The hood of a machine has two end walls of 3 mm sheet, each shaped like an upside-down L, with an open front under a canopy. This piece finishes and stiffens the free inner edge of each wall.

Requirements, from the foot of that edge on the deck:
- The edge rises 650 mm, turns forward through a 50 mm radius and runs level until it is 360 mm in front of the upright part. There it meets the canopy's folded lip.
- The visible face lies flush with the wall's edge.
- The lip is 40 mm deep from front to back. The border at the sides should be as wide, measured from the wall's outer face.
- The canopy's weight puts about 150 N on each wall, 250 mm forward of the upright edge.
- Operators stand in front of it, so they should face a broad border, not a thin edge.
- One shape must serve both ends; 200 a year.

A flange folded on the wall itself can't follow a 50 mm inside curve without stretching the metal. A separate strip, welded to the wall's inner face, can.

It is 3 mm DC01, laser-cut to 37 mm wide. With the 3 mm wall that makes 40 mm, so the border is as wide as the canopy's lip. The strip is rolled once, to 50 mm on the visible side.

With the wall it forms an angle section around the throat. The canopy's 150 N × 0.25 m = 38 N·m is small for a wall this deep. What the strip prevents is the thin free edge waving or buckling sideways.

The section is the same across its whole width and has no holes, so the piece fits either end. It is powder-coated with the welded hood.

CAD program (build123d, mm):

```python
"""Hood jamb."""

from build123d import *

DEPTH = 500
CANOPY = 900
FRAME_Z = 800
SKIN = 3
DECK_T = 15
DECK_Z = FRAME_Z + DECK_T
CANOPY_Z = 1465
THROAT_R = 50
RETURN = 40
WAYS = {"+X": (1, 0, 0), "-X": (-1, 0, 0), "+Y": (0, 1, 0), "-Y": (0, -1, 0), "+Z": (0, 0, 1), "-Z": (0, 0, -1)}


def outline(points):
    """A closed outline through (u, v) points; a third number rounds that corner."""
    with BuildSketch(mode=Mode.PRIVATE) as sketch:
        Polygon(*[p[:2] for p in points], align=None)
        for u, v, radius in (p for p in points if len(p) == 3):
            fillet(sketch.vertices().sort_by_distance((u, v, 0))[0], radius)
    return sketch.sketch


def folded(points, thickness=SKIN):
    """The section of a bent sheet: the points follow one skin, and the metal lies to their left."""
    runs = [(Vector(b[:2]) - Vector(a[:2])).normalized() for a, b in zip(points, points[1:])]
    other = []
    for point, before, after in zip(points, runs[:1] + runs, runs + runs[-1:]):
        spot = Vector(point[:2]) + Vector(0, 0, 1).cross(before + after) * (thickness / (1 + before.dot(after)))
        turn = 1 if before.cross(after).Z > 0 else -1
        other.append((spot.X, spot.Y, *(radius - turn * thickness for radius in point[2:])))
    return outline([*points, *other[::-1]])


def along_y(section, y0, y1):
    """Extrudes a section drawn in x and z."""
    extrude(Plane.XZ.offset(-y0) * section, amount=y1 - y0, dir=WAYS["+Y"])


high = CANOPY_Z - DECK_Z
with BuildPart() as part:
    along_y(folded([(0, 0), (0, high, THROAT_R), (CANOPY - RETURN - DEPTH, high)]), 0, RETURN - SKIN)

result = part.part
```
